If the software of a powered hip joint fails, something solid must stop the leg before the wearer's own hip does. This part rides on the swinging thigh plate and strikes a fixed rubber bumper at each end of travel.

Polar coordinates about the hip axis, with 0° at the part's middle when standing; heights from the plate's face.

- Fixing: two M3 threads at radius 42.5, at ±22.5°, in the housing behind the 2 mm plate. They are 5 deep. Cap screws M3 x 10, heads 5.5 across and 3 high.
- It runs in a fixed groove from radius 35 to 45.9, whose floor is at height 8.5.
- Bumper faces at 132° on the flexion side and 62° on the other, from height 2.5 to the floor, flat from radius 36.5 to 44.4.
- Contact is due at 101° of flexion and 31° of extension.
- Load: 18 N m either way, the motor's peak torque at the hip.
- 20 a year.

The bumper faces and the two contact angles leave 31° each side of the middle, so the lug is an arc of 62°. It spans radius 35.5 to 45.4, which is 0.5 mm clear of both groove walls.

At a mean radius of 40.45 mm the motor's push is 18 / 0.04045 = 445 N. The lug is 7 mm high: 1.5 clear of the floor, and overlapping the bumper by 4.5. That spreads the load over 7.9 x 4.5 mm, or 12.5 MPa, which is hard on the rubber but little for aluminium. The screw nearer the bumper takes about 280 N. All this is for a steady push: a leg that arrives moving strikes harder, and I have not worked out by how much. Drive the joint into both bumpers at full speed with a dummy leg, and inspect lug, screws and rubber, before anyone wears it.

Heads may not stand up in the groove. Each sits in a notch 3.5 deep and 6.5 wide, open to the outer edge because the hole is only 2.9 mm from it. The screw then has 4.5 mm of thread in the housing.

I mill it from 6061 flat bar, notches and holes in one set-up, then turn it over and face it.

The model, in OpenSCAD:

```openscad
// Stop lug. The plate's face is z = 0; the part's middle, 0° in the brief, is drawn at 90°.

$fn = 96;

MOUNT_PCD = 85;
STOP_ANGLES = [247.5, 292.5];
STOP_LUG_R = [35.5, 45.4];
STOP_LUG_SPAN = 62;
STOP_H = 7;
STOP_NOTCH = [6.5, 3.5];  // width, depth
CLEAR_M3 = 3.4;
eps = 0.01;

STOP_LUG_ANGLES = [for (a = STOP_ANGLES) -a];  // the housing's screw angles, seen from the lug's side

function polar(radius, angle) = radius * [cos(angle), sin(angle)];

// A piece of a ring between two angles.
module sector(radii, start, end, corner) {
    steps = ceil(end - start);
    angles = [for (i = [0:steps]) start + (end - start) * i / steps];
    offset(r = corner) offset(delta = -corner)
        polygon(concat(
            [for (a = angles) polar(radii[1], a)],
            [for (i = [steps:-1:0]) polar(radii[0], angles[i])]
        ));
}

module stop_lug_outline() {
    sector(STOP_LUG_R, 90 - STOP_LUG_SPAN / 2, 90 + STOP_LUG_SPAN / 2, 1);
}

module stop_notch() {
    hull()
        for (x = [0, STOP_NOTCH[0]])
            translate([MOUNT_PCD / 2 + x, 0])
                circle(d = STOP_NOTCH[0]);
}

difference() {
    linear_extrude(STOP_H)
        stop_lug_outline();

    for (a = STOP_LUG_ANGLES) {
        translate([0, 0, STOP_H - STOP_NOTCH[1]])
            linear_extrude(STOP_NOTCH[1] + eps)
                rotate(a)
                    stop_notch();

        translate(polar(MOUNT_PCD / 2, a))
            translate([0, 0, -eps])
                cylinder(d = CLEAR_M3, h = STOP_H + 2 * eps);
    }
}
```
